Where each fixed arm of a spray drone enters the body, spray and dust must stay out. Design the seal.

The arm there is 60 mm wide and 34 mm high, flat above and below over 38 mm, with elliptic sides. The body's wall is 2 mm thick, with its outer face 181 mm from the aircraft's centre at mid-height; it leans inward by 0.6 mm toward the top and bottom of the opening. The opening follows the arm's outline 2.5 mm outside it. The wall is split level with the arm's middle, and its two halves close on the seal from above and below. A plate inside ends at 172 mm. The arm gets slimmer outward, and the seal goes on from that end. Expect sun and farm chemicals. We need 12,000 a year.

The two halves of the wall close round the arm, so a grooved ring can be trapped between them without glue or screws. EPDM stands up to sun and water-based sprays, and is soft enough to pass over the arm.

The bore is drawn 0.9 mm inside the arm's skin all round, so the ring stays stretched and seals there. Its groove is 2.85 mm wide: the 2 mm wall plus room for its lean. The groove's floor is drawn 0.05 mm larger than the opening, but the arm pushes the bore out by 0.9 mm. The rubber between bore and floor is 3.45 mm thick and has only 2.5 mm of room between arm and wall, so the closed wall squeezes it by about a quarter. That also presses it onto the arm's flat faces, where stretch alone would press very little.

The outer flange overlaps the wall by 3 mm, is 4 mm thick and has a 2 mm rounded edge. The inner one overlaps by 2 mm and begins at 175.5 mm, 3.5 mm clear of the plate. The ring is pressed in a two-part mould round a loose core, and the soft rubber is pulled off the core.

CAD program (CadQuery, mm):

```python
"""Arm boot."""

import cadquery as cq

SHELL_WALL = 2
PAD_R = 181
BOOT_GROOVE, BOOT_INNER, BOOT_OUTER = 2.5, 4.5, 5.5  # above the arm's skin
BOOT_FROM, BOOT_TO, BOOT_STRETCH = 175.5, 185, 0.9
PLATE_GAP = 34
ARM_ROOT = (100, 30, PLATE_GAP / 2, 19)


def arm_section(r, half_w, half_h, flat, grow=0.0):
    """A section of the inner arm: flat above and below, with elliptic sides."""
    side_w, side_h = half_w - flat + grow, half_h + grow
    return (
        cq.Workplane("YZ", origin=(r, 0, 0))
        .moveTo(flat, -side_h)
        .ellipseArc(side_w, side_h, -90, 90)
        .lineTo(-flat, side_h)
        .ellipseArc(side_w, side_h, 90, 270)
        .close()
    )


def make_arm_boot():
    steps = [(BOOT_FROM, PAD_R - SHELL_WALL - 0.8, BOOT_INNER), (BOOT_FROM, BOOT_TO, BOOT_GROOVE + 0.05)]
    boot = (
        arm_section(PAD_R + 0.05, *ARM_ROOT[1:], BOOT_OUTER)
        .extrude(BOOT_TO - PAD_R - 0.05)
        .faces(">X")
        .edges()
        .fillet(2)
    )
    for start, end, grow in steps:
        boot = boot.union(arm_section(start, *ARM_ROOT[1:], grow).extrude(end - start))
    return boot.cut(arm_section(BOOT_FROM, *ARM_ROOT[1:], -BOOT_STRETCH).extrude(BOOT_TO - BOOT_FROM))


result = make_arm_boot()
```
